Lower body of a classroom robot that weighs 10 kg with its payload: it carries four motors and the deck, round vented electronics. Datum: floor, midway between the axles; x right, y forward, z up, mm.

- Motors seat at x ±106, shafts at y ±119, z 48.5. Boss 12 diameter; six M3 on a 31 circle centred 7 above the shaft. Each wheel puts 49 N on its shaft 38 outboard, and 20 N sideways at the floor.
- Deck underside: z 133. M4 bolts at (±117, 48.5 and 73.5), M3 at (±118, 121 and 135).
- Battery tray, from below against z 33: M3 at (±85, ±102), (0, -102), (15, 102). Its load passes through, x ±80, y -93 to 92.
- Nose bracket on y 154: M3 at x ±35, z 119.
- Deck's rear panel: its underside falls back at 45 degrees from (y, z) = (-133.6, 133.6). 20.5 down it: M3 at x ±103; fittings of 16, 12, 8 and 16 at -36, 31, 58.5, 75.5; voltmeter at -66.

Wheel hubs begin at x ±113. 200 a year.

The box has to hold four axles square and still open below. I fold it from one 2 mm sheet of 5052-H32, laser-cut. Floor, chin, front wall, grille and switch flange form one strip, and the side walls fold up beside it. A gap of 0.6 mm at the upright corners means nothing is welded.

Each motor mount sees 49 x 38 + 20 x 48.5 = 2.8 N m. Bend errors would shift the axles, so the 12 mm pilots and their six screw holes are drilled in a jig after bending.

At the top the side walls turn outward as lips, from x 108 to 131, which lie under the deck and take its bolts. The floor has a 197 x 192 mm hatch, which clears the tray's load by at least 3 mm. The grille leans back 24 degrees to meet the switch flange and has four slots, 3 mm wide. Where a screw needs a thread, a 4.2 mm hole takes a press-in nut. The two under the switch flange, at x ±103, are 6.3 mm across and 1.5 mm high, and reach 0.15 mm past the side walls' inner faces. The walls' sloping edges therefore end 2 mm under the flange, which clears the nuts by 0.5 mm; at 1 mm they would run into them. These two nuts are pressed in before the side walls fold up, since afterwards the walls stand in their way.

The model, in CadQuery:

```python
"""Belly box."""

from math import atan2, cos, degrees, radians, sin, tan
import cadquery as cq

SIDES = (-1, 1)
T, BEND_R = 2, 2
BEND = T + BEND_R  # from a bend's outer corner to the flat
CLEAR_M2, CLEAR_M3, CLEAR_M4 = 2.2, 3.4, 4.5
CLINCH_HOLE = 4.2
WHEELBASE = 238
WHEEL_R = 48.5
SHAFT_OFFSET = 7
MOTOR_BOSS_D = 12
MOTOR_SCREW_R = 15.5
DECK_Z = 135
DECK_REAR = -135
PANEL_ANGLE = 45
PANEL_ROW = -20.5
PANEL_SCREW_X = 103
METER_X, METER_SCREW_X, POWER_X, SOCKET_X, OUTLET_X, STOP_X = -66, 15.5, -36, 31, 58.5, 75.5
POWER_D = 16
SOCKET_D = 12
OUTLET_D = 8
STOP_D = 16
BELLY_X, BELLY_Z, BELLY_REAR, BELLY_FRONT, BELLY_CHIN = 108, 33, -133, 138, (154, 54)
BELLY_WALL_Z, BELLY_LIP_X, BELLY_LIP_Y = 126, 131, (-45, 148)
GRILLE_ANGLE, GRILLE_SLOTS, GRILLE_TOP_SLOT, GRILLE_PITCH, GRILLE_SLOT_W = 24, (180, 160, 140, 120), 67, 8, 3
SWITCH_FLANGE_X, SWITCH_FLANGE_TOP, CORNER_GAP = 112, -6, 0.6
HATCH = (197, 192)
TRAY_SCREW_AT = (85, 102)
TRAY_KEY = 15
NOSE_BRACKET_SCREW = (35, 119)
NOSE_PLATE_SCREW_X, NOSE_PLATE_SCREW_Y = 118, (121, 135)
TOWER_Y = 61
FOOT_BOLT_X = 117
FOOT_BOLT_PITCH = 25


def leaning(y, z, angle):
    """A plane across the robot through (y, z), which rises forward at that angle."""
    return cq.Plane(origin=(0, y, z), xDir=(1, 0, 0), normal=(0, -sin(radians(angle)), cos(radians(angle))))


PANEL = leaning(DECK_REAR, DECK_Z, PANEL_ANGLE)
SWITCH_FLANGE = cq.Workplane(PANEL).workplane(offset=-T).plane
GRILLE = leaning(BELLY_REAR, BELLY_Z, 90 + GRILLE_ANGLE)


def side_view(plane, s):
    """(y, z) of the point s along a leaning plane."""
    point = plane.toWorldCoords((0, s, 0))
    return point.y, point.z


def crossing(plane, other):
    """(y, z) where two leaning planes meet."""
    return side_view(plane, (other.origin - plane.origin).dot(other.zDir) / plane.yDir.dot(other.zDir))


def both_sides(x, *ys):
    return [(side * x, y) for side in SIDES for y in ys]


def grid(x, y, across, along):
    return [(x + i * across / 2, y + j * along / 2) for i in SIDES for j in SIDES]


FOOT_BOLTS = grid(0, TOWER_Y, 2 * FOOT_BOLT_X, FOOT_BOLT_PITCH)
NOSE_PLATE_SCREWS = both_sides(NOSE_PLATE_SCREW_X, *NOSE_PLATE_SCREW_Y)
PANEL_SCREWS = both_sides(PANEL_SCREW_X, PANEL_ROW)
METER_SCREWS = [(METER_X + side * METER_SCREW_X, PANEL_ROW) for side in SIDES]
TRAY_SCREWS = [*grid(0, 0, *(2 * at for at in TRAY_SCREW_AT)), (0, -TRAY_SCREW_AT[1]), (TRAY_KEY, TRAY_SCREW_AT[1])]
MOTOR_SCREWS = [(MOTOR_SCREW_R * cos(radians(a)), SHAFT_OFFSET + MOTOR_SCREW_R * sin(radians(a))) for a in range(0, 360, 60)]


def axle(side, end, x):
    """A plane across an axle, x from the robot's middle: z points outward, y up."""
    return cq.Plane(origin=(side * x, end * WHEELBASE / 2, WHEEL_R), xDir=(0, side, 0), normal=(side, 0, 0))


def outline(*corners):
    """A polygon through (x, y) corners; a third number rounds that corner."""
    points = [(c[0], c[1]) for c in corners]
    sketch = cq.Sketch().polygon([*points, points[0]])
    for x, y, radius in (c for c in corners if len(c) == 3):
        sketch = sketch.vertices(cq.selectors.NearestToPointSelector((x, y, 0))).fillet(radius).reset()
    return sketch


def bent_section(*corners):
    """The section of a folded sheet: the corners run along one face, and the metal lies to their left."""
    points = [cq.Vector(*c) for c in corners]
    normals = [cq.Vector(0, 0, 1).cross(b - a).normalized() for a, b in zip(points, points[1:])]
    near, far = [], []
    for point, before, after in zip(points, normals[:1] + normals, normals + normals[-1:]):
        other, turn = point + (before + after) * (T / (1 + before.dot(after))), before.cross(after).z
        radii = [[], []] if abs(turn) < 1e-6 else [[BEND], [BEND_R]] if turn > 0 else [[BEND_R], [BEND]]
        near.append((point.x, point.y, *radii[0]))
        far.append((other.x, other.y, *radii[1]))
    return outline(*near, *reversed(far))


def holes(plane, diameter, places, depth):
    return cq.Workplane(plane).pushPoints(places).circle(diameter / 2).extrude(depth)


top, flat_x, end_x = DECK_Z - T, BELLY_X - BEND, BELLY_X - T - CORNER_GAP
chin_angle = atan2(BELLY_CHIN[1] - BELLY_Z, BELLY_CHIN[0] - BELLY_FRONT)
floor_y = (BELLY_REAR + BEND * tan(radians(90 - GRILLE_ANGLE) / 2), BELLY_FRONT - BEND * tan(chin_angle / 2))
chin = leaning(BELLY_FRONT, BELLY_Z, degrees(chin_angle))
under_flange = cq.Workplane(SWITCH_FLANGE).workplane(offset=-T - 2).plane  # the side walls end below the flange's press-in nuts, 1.5 high
floor = cq.Plane.XY((0, 0, BELLY_Z))

# Floor, grille, switch flange and front wall
lengthwise = bent_section(side_view(SWITCH_FLANGE, SWITCH_FLANGE_TOP), crossing(GRILLE, SWITCH_FLANGE), (BELLY_REAR, BELLY_Z),
                          (BELLY_FRONT, BELLY_Z), BELLY_CHIN, (BELLY_CHIN[0], BELLY_WALL_Z))
box = cq.Workplane("YZ").placeSketch(lengthwise).extrude(end_x, both=True)
# Corner reliefs, square to each face
for face, length in ((floor, BELLY_FRONT), (GRILLE, 7), (chin, 7)):
    box = box.cut(cq.Workplane(face).pushPoints(both_sides(BELLY_X, 0)).box(2 * BEND, 2 * length, 2 * BEND))
box = box.union(cq.Workplane(SWITCH_FLANGE).center(0, SWITCH_FLANGE_TOP - 29 / 2).rect(2 * SWITCH_FLANGE_X, 29).extrude(-T))

# Side walls with their bends and lips
wall = outline((floor_y[0], BELLY_Z + BEND), side_view(GRILLE, 8), crossing(GRILLE, under_flange), crossing(under_flange, leaning(0, BELLY_WALL_Z, 0)),
               (BELLY_LIP_Y[0], BELLY_WALL_Z), (BELLY_LIP_Y[0], top - BEND), (BELLY_LIP_Y[1], top - BEND), (BELLY_CHIN[0], BELLY_WALL_Z),
               BELLY_CHIN, side_view(chin, 8), (floor_y[1], BELLY_Z + BEND))
bend = (
    cq.Sketch()
    .circle(BEND)
    .circle(BEND_R, mode="s")
    .push([(BEND / 2, -BEND / 2)])
    .rect(BEND, BEND, mode="i")
    .reset()
)
lip = bent_section((BELLY_X, top - BEND - 1), (BELLY_X, top - T), (BELLY_LIP_X, top - T))
side_wall = (
    cq.Workplane("YZ", origin=(BELLY_X, 0, 0)).placeSketch(wall).extrude(-T)
    .union(cq.Workplane("XZ", origin=(flat_x, floor_y[0], BELLY_Z + BEND)).placeSketch(bend).extrude(floor_y[0] - floor_y[1]))
    .union(cq.Workplane("XZ", origin=(0, BELLY_LIP_Y[0], 0)).placeSketch(lip).extrude(BELLY_LIP_Y[0] - BELLY_LIP_Y[1]))
)
box = box.union(side_wall).union(side_wall.mirror("YZ"))

# Grille slots
for row, length in enumerate(GRILLE_SLOTS):
    box = box.cut(cq.Workplane(GRILLE).center(0, GRILLE_TOP_SLOT - row * GRILLE_PITCH).slot2D(length, GRILLE_SLOT_W).extrude(-T))

# Panel fittings
for x, diameter in ((POWER_X, POWER_D), (SOCKET_X, SOCKET_D), (OUTLET_X, OUTLET_D), (STOP_X, STOP_D), (METER_X, 6)):
    box = box.cut(holes(SWITCH_FLANGE, diameter + 0.2, [(x, PANEL_ROW)], -T))
box = box.cut(holes(SWITCH_FLANGE, CLEAR_M2, METER_SCREWS, -T))
box = box.cut(holes(SWITCH_FLANGE, CLINCH_HOLE, PANEL_SCREWS, -T))

# Motor faces: the gearbox's boss is the pilot
for side in SIDES:
    for end in SIDES:
        motor_face = axle(side, end, BELLY_X)
        box = box.cut(holes(motor_face, MOTOR_BOSS_D, [(0, 0)], -T))
        box = box.cut(holes(motor_face, CLEAR_M3, MOTOR_SCREWS, -T))

# Floor, lips and front wall
lips = cq.Plane.XY((0, 0, top - T))
front_wall = cq.Plane.XZ((0, BELLY_CHIN[0], 0))
box = (
    box.cut(cq.Workplane(floor).rect(*HATCH).extrude(T).edges("|Z").fillet(4))
    .cut(holes(floor, CLINCH_HOLE, TRAY_SCREWS, T))
    .cut(holes(lips, CLEAR_M4, FOOT_BOLTS, T))
    .cut(holes(lips, CLINCH_HOLE, NOSE_PLATE_SCREWS, T))
    .cut(holes(front_wall, CLINCH_HOLE, both_sides(*NOSE_BRACKET_SCREW), T))
)

result = box
```
